For service, a mechanic pushes a pin by hand to lock an empty lifting carriage to its mast. Design that pin. Datum is the outer face of the carriage's 15 mm side plate; distances run outward.

- The side plate has a 17.5 mm hole.
- A sleeve with a 25 mm bore runs from 0 to 50 mm.
- The mast's web lies from 53.2 to 64 mm, with a 28 mm hole. Locked, the pin must pass right through it; drawn back, it must clear it by 10 mm or more.
- A spring ball at 30 mm must hold the pin in both places.
- A sensor at 10 mm must see the pin's full thickness only when it is drawn back.
- The 50 mm ball knob, inboard, has an M12 thread 21 mm deep.

The carriage weighs 2 kN. Allow 15 kN in case the drive starts by mistake. Forty a year; damp hall.

Two diameters do most of the work. The nose is 24.8 mm, a sliding fit in the sleeve, and 40 mm long. The stem is 16 mm and passes through the side plate. Drawn back, the nose's shoulder meets the plate; pushed in, the knob does. With a 40 mm stem and a 15 mm plate the stroke is 25 mm. The tip then moves from 40 to 65 mm, from 13 mm clear to right through the web.

Two grooves, 3 mm wide and 0.6 mm deep, lie 25 mm apart for the spring ball. In the locked place only the thin stem is left at the sensor.

At 15 kN, with 8.6 mm from the sleeve's mouth to mid-web, bending is about 86 MPa, easy for C45. The pin is turned from bar, with a relief behind the M12 thread so that the knob seats, and zinc plated.

The model, in CadQuery:

```python
"""Lock pin. Drawn back, its nose's shoulder meets the side plate, and pushed in, the knob does; a groove takes the detent in each place."""

import cadquery as cq

HEAVY_T = 15
LEAD_IN = 1
LOCK_PIN, LOCK_NOSE, LOCK_STEM, LOCK_STROKE = 24.8, 40, 16, 25
LOCK_STUD, LOCK_RELIEF = 19, (9.4, 3)  # its thread for the knob
LOCK_BORE = 25
DETENT_AT = 30
DETENT_GROOVE = (3, 0.6)

LOCK_STEM_L = HEAVY_T + LOCK_STROKE

width, deep = DETENT_GROOVE
pin = (
    cq.Workplane("XY")
    .circle(LOCK_PIN / 2)
    .extrude(LOCK_NOSE)
    .faces("<Z")
    .workplane()
    .circle(LOCK_STEM / 2)
    .extrude(LOCK_STEM_L)
    .faces("<Z")
    .workplane()
    .circle(LOCK_RELIEF[0] / 2)
    .extrude(LOCK_RELIEF[1])
    .faces("<Z")
    .workplane()
    .circle(12 / 2)
    .extrude(LOCK_STUD - LOCK_RELIEF[1])
    .faces("<Z or >Z")
    .edges()
    .chamfer(LEAD_IN)
)
for z in (DETENT_AT, DETENT_AT - LOCK_STROKE):
    groove = (
        cq.Workplane("XY", origin=(0, 0, z - width / 2))
        .circle(LOCK_BORE / 2)
        .circle(LOCK_PIN / 2 - deep)
        .extrude(width)
    )
    pin = pin.cut(groove)

result = pin
```
